One open side of a robot's wrist has to be closed by a part that also locates a gear shaft, 100 times a year. The wrist's flat face is about 170 mm across, with a 136 mm bore 6 mm deep, an O-ring recess at its mouth and six M5 threads on a 153 mm circle; on the same axis, a 6002 bearing (32 mm outside, 9 mm wide) has its inner side 5.1 mm inside that face and is clamped by a ring with four M4 screws on a 56 mm circle, while the shaft's end screw and its 18 mm washer stand 5 mm out beyond the bearing. The gears push outward with up to 0.6 kN and sideways with 0.7 kN, with grease inside and dust and splashes outside.

All working surfaces are round and on one axis, so the cap is turned, with the spigot and the bearing seat bored true to each other. The loads are small; 6061-T6 carries them and keeps the wrist light.

The spigot is 135.96 mm in diameter and 4.9 mm long, and centres the bearing in the wrist. The flange is 174 mm across, covers the O-ring and the wrist's rim, and has a 5 mm bevel on its outer edge.

The bearing seat is 8.8 mm deep, +0.05/0, for a 9 mm bearing. A standard bearing may be up to 0.12 mm narrower, and in a seat 8.9 mm deep a ring of 8.88 mm would lie 0.02 mm below the face and be loose. At 8.8 mm every ring stands 0.03 to 0.2 mm proud and is really clamped, which lets this one bearing hold the shaft both ways. The spigot stops 0.1 mm short of 5 mm to keep the bearing's inner side 5.1 mm inside the wrist's face; with a full 5 mm, this seat would push the shaft and its gears 0.1 mm too far in.

Behind the seat, a 26 mm recess goes 6 mm further for the end screw and washer, and leaves a shoulder under the outer ring. With 15 mm outside the face, 5 mm of metal still closes the end. The six M5 heads are sunk 5 mm, flush with the outside.

CAD program (CadQuery, mm):

```python
"""Wrist cap."""

import math
import cadquery as cq

PLAY = 0.04  # a spigot under its bore
LEAD_IN = 0.6
PITCH = {3: 0.5, 4: 0.7, 5: 0.8, 6: 1, 8: 1.25, 10: 1.5, 12: 1.75, 16: 2, 20: 2.5}
CLEAR = {3: 3.4, 4: 4.5, 5: 5.5, 6: 6.6, 8: 9, 10: 11, 12: 13.5, 16: 17.5, 20: 22}
SPOT = {4: 8, 5: 10, 6: 11, 8: 15, 10: 18, 12: 20, 16: 28, 20: 40}
POINT = math.tan(math.radians(20))  # a 140 degree drill point
BEARINGS = {"6001": (12, 28, 8), "6002": (15, 32, 9), "6801": (12, 21, 5), "6802": (15, 24, 5), "6807": (35, 47, 7), "6908": (40, 62, 12)}
NIP = 0.2  # a clamped bearing ring of full width stands so far proud; it may be 0.12 narrower


def tapped(m, depth):
    """Cutter for a tapped hole, from the origin up along z."""
    r = round(m - PITCH[m] + 0.001, 1) / 2
    deep = depth + 2 * PITCH[m]
    return (
        cq.Workplane("XZ")
        .polyline([(0, 0), (m / 2, 0), (m / 2, depth), (r, depth), (r, deep), (0, deep + r * POINT)])
        .close()
        .revolve(360, (0, 0, 0), (0, 1, 0))
        .val()
    )


DRUM_R = 87
DRUM_BORE = 136
CAP_T = 15
CAP_SPIGOT = 4.9  # puts the bearing's inner side 5.1 inside the wrist's face
SPIGOT_R = (DRUM_BORE - PLAY) / 2
SEAT_R = BEARINGS["6002"][1] / 2
# The bearing seat's depth is held to +0.05/0
SEAT_DEPTH = BEARINGS["6002"][2] - NIP

CAP_PROFILE = [
    (0, CAP_T - 5),
    (26 / 2, CAP_T - 5),
    (26 / 2, SEAT_DEPTH - CAP_SPIGOT),
    (SEAT_R, SEAT_DEPTH - CAP_SPIGOT),
    (SEAT_R, LEAD_IN - CAP_SPIGOT),
    (SEAT_R + LEAD_IN, -CAP_SPIGOT),
    (SPIGOT_R - LEAD_IN, -CAP_SPIGOT),
    (SPIGOT_R, LEAD_IN - CAP_SPIGOT),
    (SPIGOT_R, 0),
    (DRUM_R, 0),
    (DRUM_R, CAP_T - 5),
    (DRUM_R - 5, CAP_T),
    (0, CAP_T),
]

cap = cq.Workplane("XZ").polyline(CAP_PROFILE).close().revolve(360, (0, 0, 0), (0, 1, 0))

# Retainer screws
retainer_tap = tapped(4, 9)
cap = cap.cut(
    cq.Workplane("XY", origin=(0, 0, -CAP_SPIGOT))
    .polarArray(56 / 2, 45, 360, 4)
    .eachpoint(lambda loc: retainer_tap.moved(loc), useLocalCoordinates=True)
)

# Cap screws
result = (
    cap.faces(">Z")
    .workplane(origin=(0, 0, CAP_T))
    .polarArray(153 / 2, 30, 360, 6)
    .cboreHole(CLEAR[5], SPOT[5], 5)
)
```
